- Closes the top of a grinder's workhead, an iron box that holds the work spindle, a switch and cables. It keeps out coolant and grit.
- Datum: the centre of the box's milled top, which is 316 x 260 mm with corners of 4 mm radius.
- The opening is 276 x 220 mm with corners of 24 mm radius, so the rim is 20 mm wide.
- The lid should follow the box's outline, with nothing standing up from it that catches a sleeve.
- It comes off for wiring, and to reach the lifting points inside. One fitter should lift it by hand: 10 kg at most.
- A work motor of up to 0.75 kW is bolted to the same box, and the lid must not rattle.
- It carries no load. Nothing limits its height.
- Quantity: 20 a year.

I make the lid a solid iron plate, 12 mm thick. It weighs about 31.6 x 26 x 1.2 cm x 7.2 g/cm³ = 7 kg, so one person can lift it, yet it lies heavy and flat on the rim beside the motor.

The thickness also hides the screws. Four M6 heads sit in counterbores 7 mm deep, 1 mm below the top, with 5 mm of iron under them. They stand 13 mm in from the edges, over the solid corners of the box.

A plain plate is the simplest thing to sand cast: one flat pattern with 1 degree of draft, cheap enough for 20 a year. The underside is cast with 4 mm of stock and faced, so that it meets the milled rim all round. Bare iron faces would still let thin coolant creep between them, with screws up to 290 mm apart, so the rim gets a thin bead of non-hardening sealant each time the lid goes on. The bead passes inside the four screws, because coolant also runs down their holes; 16.5 mm of rim lies there between hole and opening. The top edge is rounded by 3 mm for hands and sleeves, and that radius comes with the casting. Facing leaves the lower edge sharp, and fingers lift the 7 kg by it, so it is broken by 0.5 mm all round. Paint protects the outside.

CAD program (CadQuery, mm):

```python
"""Workhead lid. The centre of the box's milled top lies at x = 155, y = 0, z = 0."""

import cadquery as cq

CLEARANCE = 6.6  # M6
COUNTERBORE = 11
STOCK, DRAFT = 4, 1  # on the castings' machined faces; of the sand castings
CASTING_BREAK = 0.5  # of the faced edge, which fingers lift by

HEAD_HALF = 130
HEAD_X = (-3, 313)
LID_T = 12
GRIP = 5  # under the screws' heads

length, width = HEAD_X[1] - HEAD_X[0], 2 * HEAD_HALF
middle = (HEAD_X[0] + HEAD_X[1]) / 2


def head_lid_casting():
    outline = cq.Sketch().rect(length, width).vertices().fillet(4)
    return (
        cq.Workplane("XY", origin=(middle, 0, -STOCK))
        .placeSketch(outline)
        .extrude(STOCK + LID_T, taper=DRAFT)
        .faces(">Z")
        .edges()
        .fillet(3)
    )


# The machined underside; it is bedded in a bead of sealant, inside the screws
stock = cq.Workplane("XY", origin=(middle, 0, 0)).rect(length + 20, width + 20).extrude(-2 * STOCK)

lid = (
    head_lid_casting()
    .cut(stock)
    .faces("<Z")
    .edges()
    .chamfer(CASTING_BREAK)
    .faces(">Z")
    .workplane(origin=(middle, 0, LID_T))
    .rarray(length - 26, width - 26, 2, 2)
    .cboreHole(CLEARANCE, COUNTERBORE, LID_T - GRIP)
)

result = lid
```
